Under a dragon's neck, two foam halves meet in a seam that visitors see from below. Your part covers it with the broad, overlapping plates of a reptile's belly.

The stretch is about 0.3 m long. The neck's section is roughly oval: 287 mm wide and 314 mm deep at the head end, 321 × 384 mm at the body end, counting a 9 mm ridge along each flank, well above the plates. On the way it turns about 20° sideways and nearly as much in height. At both ends it meets soft skins over the neck's joints, which carry similar plates.

This stretch of neck is stiff, but it rises and sinks by 24° in all with the head on it, so weight counts. Cover about the lowest quarter of the way round on each side of the seam. Don't stand out more than 35 mm. Outdoors, painted, 12 a year.

One moulded foam piece covers the whole stretch. Separate plates would overlap just as well, but each would need its own mould and its own glue line over a visible seam.

The piece wraps a quarter of the half section on each side, about 220 mm across. Its inside follows the neck's own surface, including the turn, so it needs only glue.

There are four plates, each about 80 mm long. Each starts about 9 mm thick, swells to about 27 mm toward its rear edge, and then drops back steeply to the next one. From the side this reads as overlap, though it is a single skin with no pockets to hold water.

Toward both sides the thickness falls to 3 mm, so the border blends into the scales and no edge invites picking. The ends are 9 to 10 mm thick over the seam, level with the skins' plates, which take over there. The piece is pulled downward from its mould.

CAD program (build123d, mm):

```python
"""Neck plates."""

import math
from bisect import bisect
from collections import defaultdict
from itertools import accumulate, pairwise
from build123d import *

SPINE = [
    (-1602, -405, 1165, 89, 53, 14, 124, 140),
    (-1512, -272, 1355, 56, 46, 6, 130, 142),
    (-1375, -148, 1525, 30, 28, 0, 132, 150),
    (-1150, -38, 1642, 14, 8, 0, 142, 172),
    (-905, 0, 1628, 0, 0, 0, 160, 208),
    (-700, 0, 1568, 0, 0, 0, 200, 272),
    (-450, 0, 1510, 0, 0, 0, 235, 330),
    (-200, 0, 1465, 0, 0, 0, 250, 352),
    (50, 0, 1410, 0, -6, 0, 245, 338),
    (320, 0, 1320, 0, -16, 0, 220, 290),
    (580, 0, 1228, 0, -22, 0, 185, 225),
    (880, 0, 1104, 0, -22, 0, 145, 170),
    (1210, 0, 973, 0, -22, 0, 110, 125),
    (1540, 0, 834, 0, -19, 0, 78, 88),
    (1900, 0, 764, 0, -5, 0, 52, 62),
    (2250, 0, 762, 0, 0, 0, 30, 40),
    (2440, 0, 738, 0, -12, 0, 9, 10),
]
FOLDS = {"head swing": (2, 48, 22, 105, 45), "neck lift": (4, 45, 12, 120, 60), "tail sway": (10, 46, 15, 110, 70), "tail follower": (12, 30, 16, 80, 60)}
SEGMENTS = {"nape": (None, "head swing"), "neck": ("head swing", "neck lift"), "torso": ("neck lift", "tail sway"),
            "tail": ("tail sway", "tail follower"), "tip": ("tail follower", None)}
FULLNESS, GABLE = 0.2, 0.22  # how square the section is, and how it rises to the ridge
SCALE_SIZE = 60
SCALE_RISE = 0.08  # of a scale's size
BELLY_SHARE, BELLY_LOW, BELLY_HIGH = 0.25, 7, 25


def spline(rows, dims):
    """The distance of each row along a smooth line through the rows, and a function that gives the row at any distance."""
    knots = [0, *accumulate(math.dist(a[:dims], b[:dims]) for a, b in pairwise(rows))]
    rates = [[(v - u) / (t - s) for u, v in zip(a, b)] for (a, b), (s, t) in zip(pairwise(rows), pairwise(knots))]
    slopes = [rates[0], *([2 * p * q / (p + q) if p * q > 0 else 0 for p, q in zip(a, b)] for a, b in pairwise(rates)), rates[-1]]

    def row(s):
        k = min(max(bisect(knots, s) - 1, 0), len(rows) - 2)
        h = knots[k + 1] - knots[k]
        t = (s - knots[k]) / h
        return [(1 + 2 * t) * (1 - t) ** 2 * a + t * (1 - t) ** 2 * h * p + t * t * (3 - 2 * t) * b + t * t * (t - 1) * h * q
                for a, b, p, q in zip(rows[k], rows[k + 1], slopes[k], slopes[k + 1])]
    return knots, row


def spaced(start, end, step):
    """Stations from start to end, about step apart; step may be a function of the station."""
    stations = [start]
    while stations[-1] < end:
        stations.append(stations[-1] + (step(stations[-1]) if callable(step) else step))
    return [start + (s - start) * (end - start) / (stations[-1] - start) for s in stations]


def shares(count, staggered=False):
    """Places from 0 to 1 across a row of scales; every other row is set over by half a scale."""
    return [0, *((j + 0.5) / count for j in range(count)), 1] if staggered else [j / count for j in range(count + 1)]


def laced(a, b):
    """Walks along two lines of (place, point); gives for each step the line that it is on, the edge, and the point opposite."""
    i = j = 0
    while i < len(a) - 1 or j < len(b) - 1:
        if j == len(b) - 1 or i < len(a) - 1 and a[i][0] + a[i + 1][0] <= b[j][0] + b[j + 1][0]:
            yield 0, i, b[j][1]
            i += 1
        else:
            yield 1, j, a[i][1]
            j += 1


def sheet(rings, pull=None, scaled=lambda k, u: True):
    """Facets over a run of sections. With pull, each diamond is a scale whose rear tip is raised along the mould's pull."""
    opposite, facets = defaultdict(list), []
    for k, pair in enumerate(pairwise(rings)):
        for line, j, point in laced(*pair):
            opposite[k + line, j].append(point)
    for (k, j), tips in opposite.items():
        (u, p), (v, q) = rings[k][j], rings[k][j + 1]
        if pull is not None and len(tips) == 2 and 0 < j < len(rings[k]) - 2 and scaled(k, (u + v) / 2):
            front, rear = tips
            lean = abs((q - p).cross(rear - front).normalized().dot(pull))
            tip = (p + q) * 0.27 + rear * 0.46 + pull * (SCALE_RISE * min((rear - front).length, 1.2 * (q - p).length) / max(lean, 0.33))
            facets += [(a, b, tip) for a, b in pairwise((front, p, rear, q, front))]
        else:
            facets += [(p, q, tip) for tip in tips]
    return facets


def closed(facets):
    solid = Solid(Shell([Face(Wire.make_polygon(corners)) for corners in facets]))
    return solid if solid.volume > 0 else Solid(solid.wrapped.Reversed())


def walled(outer, inner, even=False, **scales):
    """A solid between two runs of (station, section), shut along its four borders. even: the scales are hollow."""
    facets = sheet([ring for _, ring in outer], **scales) + sheet([ring for _, ring in inner], **(scales if even else {}))
    for end in (0, -1):
        facets += sheet([outer[end][1], inner[end][1]])
        facets += sheet([[(s, ring[end][1]) for s, ring in run] for run in (outer, inner)])
    return closed(facets)


KNOTS, spine_row = spline(SPINE, 3)


def station(s):
    """The section at s: its place (x to the head, y to the dragon's left, z to the ridge), half width and half depth."""
    x, y, z, heading, dip, roll, wide, deep = spine_row(s)
    return Pos(x, y, z) * Rot(0, 0, 180 + heading) * Rot(0, dip, 0) * Rot(roll, 0, 0), wide, deep


def contour(wide, deep, u):
    """y and z of a half section, from the ridge (u = 0) to the keel (u = 1)."""
    across, up = math.sin(math.pi * u), math.cos(math.pi * u)
    return wide * across * (1 + FULLNESS * up * up), deep * up * (1 - GABLE * across * up * up)


def half_ring(place, wide, deep, side, us):
    plane = Plane(place)
    return [(u, plane.origin + plane.y_dir * (side * y) + plane.z_dir * z) for u in us for y, z in [contour(wide, deep, u)]]


def scale_at(s):
    return min(0.09 * sum(spine_row(s)[6:]) + 22, SCALE_SIZE)


ROWS = spaced(0, KNOTS[-1], lambda s: scale_at(s) / 2)  # of scales, from the nape to the tail's tip


def row_near(s):
    return min(range(len(ROWS)), key=lambda k: abs(ROWS[k] - s))


SKIN_ROWS = {fold: (row_near(KNOTS[row] + back - before) - 1, row_near(KNOTS[row] + back + behind) + 1) for fold, (row, back, _, before, behind) in FOLDS.items()}


def shown_rows(segment):
    front, rear = SEGMENTS[segment]
    return SKIN_ROWS[front][1] if front else 0, SKIN_ROWS[rear][0] if rear else len(ROWS) - 1


def span(segment):
    """The stations between which a segment shows."""
    return tuple(ROWS[k] for k in shown_rows(segment))


def middle(run):
    return station(sum(run) / 2)[0]


def belly(start, end, hollow=False):
    """A run of overlapping belly plates, which covers the lower seam of the halves. Over a hinge they are a hollow skin with a rim to glue."""
    local = middle((start, end)).inverse()

    def ring(s, rise, less=0):
        place, wide, deep = station(s)
        points = []
        for v in sorted(shares(10) + [0.035, 0.965] * bool(less)):
            off = abs(2 * v - 1)
            lift = rise and 3 + rise * min(1, 0.25 + deep / 250) * (1 - off ** 4) * (off < 0.9 or not less) - less
            points.append((v, half_ring(local * place, wide + lift, deep + lift, 1 if v > 0.5 else -1, [1 - off * BELLY_SHARE])[0][1]))
        return s, points
    marks = spaced(start, end, lambda s: 0.3 * spine_row(s)[7] + 55)
    steps = [(a + (b - a) * t, rise) for a, b in pairwise(marks) for t, rise in ((0, BELLY_LOW), (0.3, 0.7 * BELLY_HIGH), (0.6, 0.92 * BELLY_HIGH), (0.88, BELLY_HIGH))]
    steps.append((end, BELLY_LOW))
    inner = [ring(s, rise * (start < s < end), 3) for s, rise in steps] if hollow else [ring(s, 0) for s, _ in steps[::2]]
    return walled([ring(s, rise) for s, rise in steps], inner)


PILLAR_GAP = (KNOTS[7] + 75, KNOTS[8] + 175)  # the belly plates stop at the pillar
BELLIES = {"throat": span("nape"), "neck": span("neck"), "chest": (span("torso")[0], PILLAR_GAP[0]), "hip": (PILLAR_GAP[1], span("torso")[1]),
           "tail": span("tail"), "tip": (span("tip")[0], KNOTS[15] - 120)}

result = belly(*BELLIES['neck'])
```
